The two thin plastic skins of a wing meet edge to edge at the leading edge. There they need a common piece inside to be glued to, which also sets the ribs in their places while the wing is built. This one serves the outer part of the left wing.

Measure outwards from the end of the neighbouring piece. The tip rib closes the space at 237.5 mm. The leading edge, taken here on the inside of the skins, is straight, sweeps aft by 34.5 degrees and drops 3 mm in every 100. Measured 5 mm behind the edge, the skins stand 9.1 mm apart at the inner end and 6.5 mm at the outer, in a rounded nose. Three plywood ribs, 1.5 mm thick, stand along the flight direction at 32.5, 112.5 and 191.25 mm; their front ends lie 2.8 mm behind the edge.

It carries no more than air pressure and knocks in handling. 100 a year.

Both skins need a land to lap onto, and the nose changes its section all the way out. A channel that follows the inside of the skins gives that. Printed in PA12 from powder, it takes the changing section without a tool.

It reaches 4 mm back from the edge, enough for a glue land on each skin. There it is about 8.1 mm high at the inner end and 5.8 mm at the outer. The wall is 0.85 mm: the glued skins stiffen it, and more would only add weight far out on the wing. It stands 0.08 mm off the nose for the glue.

Each rib gets a notch 1.7 mm wide, 0.1 mm more than the plywood on each side. The notches start 2.7 mm behind the edge, just ahead of the ribs' front ends, so they place the ribs along the span. A gap of 0.1 mm at each end lets a strip of true length drop in. Powder printing holds about 0.3%, which is 0.7 mm over this length, so a strip can come out too long. Set it by its middle notch and file the ends until both gaps are there. The other two notches, 80 mm away, can then lie 0.24 mm off, more than their 0.1 mm of play: file them wider where a rib binds.

The part in FreeCAD (millimetres):

```python
"""Left outer strip. x runs outwards from the aircraft's centre line, y aft and z up; the neighbouring piece ends at x = 523.5."""

import math
import FreeCAD as App
import Part
from FreeCAD import Vector

SEAM = 185
TIP = 765
LEADING = [(0, -20), (14, -15), (35, 0), (61, 25), (85, 53), (108, 79), (132, 102), (156, 122), (SEAM, 144), (TIP, 543)]
TRAILING = [(0, 566), (30, 562), (63, 552), (96, 539), (128, 527), (160, 519), (190, 516), (226, 518), (260, 525), (300, 536), (TIP, 677)]
HALF_DEPTH = [(0, 51), (22, 48.5), (48, 42.5), (80, 34.5), (115, 27), (150, 22), (SEAM, 19.5), (TIP, 6.5)]
CAMBER = [(0, -4), (70, -1.5), (130, 3), (SEAM, 4.5), (TIP, 1.5)]
NOSE_DROP = [(0, 0), (110, 0), (SEAM, -1), (TIP, -18.5)]  # anhedral and 3 degrees of washout
TAIL_DROP = [(0, 0), (110, 0), (SEAM, -0.7), (TIP, -11.5)]
REFLEX = [(0, 4.1), (60, 3.7), (110, 3.4), (SEAM, 3.6), (TIP, 2.3)]  # how far the mean line sags at two thirds of the chord
CAMBER_END = 0.82  # the share of the chord where the camber dies out
GLUE = 0.15
TIP_RIB = 4
ELEVON_IN = 345
ELEVON_OUT = 714
PLY = 1.5
RIBS = [265, ELEVON_IN - PLY / 2, 452, 556, 636, ELEVON_OUT + PLY / 2]
NOSE_STRIP, STRIP_WALL, STRIP_BOND, STRIP_NOTCH, STRIP_JOINT = 4, 0.85, 0.08, 1.2, 523.5


def faired(rows):
    """A smooth curve through the rows: level on the centre line, straight between the last two."""
    xs, ys = zip(*rows[:-1])
    run = (rows[-1][1] - ys[-1]) / (rows[-1][0] - xs[-1])
    slopes = [0.0] * (len(xs) - 1) + [run]
    for _ in range(50):
        for i in range(1, len(xs) - 1):
            a, b = xs[i] - xs[i - 1], xs[i + 1] - xs[i]
            slopes[i] = (3 * (b * (ys[i] - ys[i - 1]) / a + a * (ys[i + 1] - ys[i]) / b) - b * slopes[i - 1] - a * slopes[i + 1]) / (2 * (a + b))

    def value(x):
        x = abs(x)
        if x >= xs[-1]:
            return ys[-1] + run * (x - xs[-1])
        i = sum(start <= x for start in xs) - 1
        h = xs[i + 1] - xs[i]
        t = (x - xs[i]) / h
        return (1 - t) ** 2 * ((1 + 2 * t) * ys[i] + t * h * slopes[i]) + t * t * ((3 - 2 * t) * ys[i + 1] + (t - 1) * h * slopes[i + 1])
    return value


leading, trailing, half_depth, camber, reflex, nose_drop, tail_drop = map(faired, (LEADING, TRAILING, HALF_DEPTH, CAMBER, REFLEX, NOSE_DROP, TAIL_DROP))


def fullness(s):
    return 2.6 * math.sqrt(s) * (1 - s)


def mould(x, s, side):
    """The mould line at the share s of the chord: side 1 above, -1 below, 0 the mean line."""
    length = trailing(x) - leading(x)
    mean = nose_drop(x) + (tail_drop(x) - nose_drop(x)) * s + s * (1 - s) * (camber(x) * 9.2 * (CAMBER_END - s) - reflex(x) * 6.75 * s)
    return Vector(x, leading(x) + length * s, mean + side * (GLUE / 2 + half_depth(x) * fullness(s)))


def curve(points):
    spline = Part.BSplineCurve()
    spline.interpolate(Points=points, Parameters=[float(k) for k in range(len(points))])
    return spline.toShape()


def closed(*runs):
    """A wire of smooth runs and single corners, joined by straight lines."""
    edges = []
    for run, following in zip(runs, runs[1:] + runs[:1]):
        edges += [curve(run)] if len(run) > 1 else []
        edges.append(Part.makeLine(run[-1], following[0]))
    return Part.Wire(edges)


def rib_nose(x):
    return leading(x) + NOSE_STRIP - STRIP_NOTCH


def strip_section(x):
    """A channel that follows the inside of both skins round the leading edge."""
    last, steps = (NOSE_STRIP - STRIP_BOND) / (trailing(x) - leading(x)), [k / 4 for k in range(-4, 5)]
    outer = [mould(x, last * t * t, math.copysign(1, t)) + Vector(0, STRIP_BOND, -math.copysign(STRIP_BOND / 4, t)) for t in steps]
    normal = (mould(x + 0.01, last, 1) - mould(x - 0.01, last, 1)).cross(mould(x, last + 1e-6, 1) - mould(x, last, 1))
    normal.normalize()
    nose = outer[4] + Vector(0, STRIP_WALL * math.hypot(1, leading(x + 0.5) - leading(x - 0.5)), 0)
    middle, half = (outer[0] + outer[-1]) * 0.5, (outer[-1].z - outer[0].z) / 2 - STRIP_WALL / normal.z
    return closed(outer, [nose + (middle - nose) * (t * t) + Vector(0, 0, half * t) for t in steps[::-1]])


def nose_strip(first, last):
    """Both skins lap onto it, and its notches set the ribs."""
    strip = Part.makeLoft([strip_section(first + (last - first) * k / 10) for k in range(11)], True)
    for x in RIBS:
        if first < x < last:
            strip = strip.cut(Part.makeBox(PLY + 0.2, 10, 100, Vector(x - (PLY + 0.2) / 2, rib_nose(x) - 0.1, -50)))
    return strip


first = STRIP_JOINT + 0.1

result = nose_strip(first, TIP - TIP_RIB - 0.1)
Part.show(result)
```
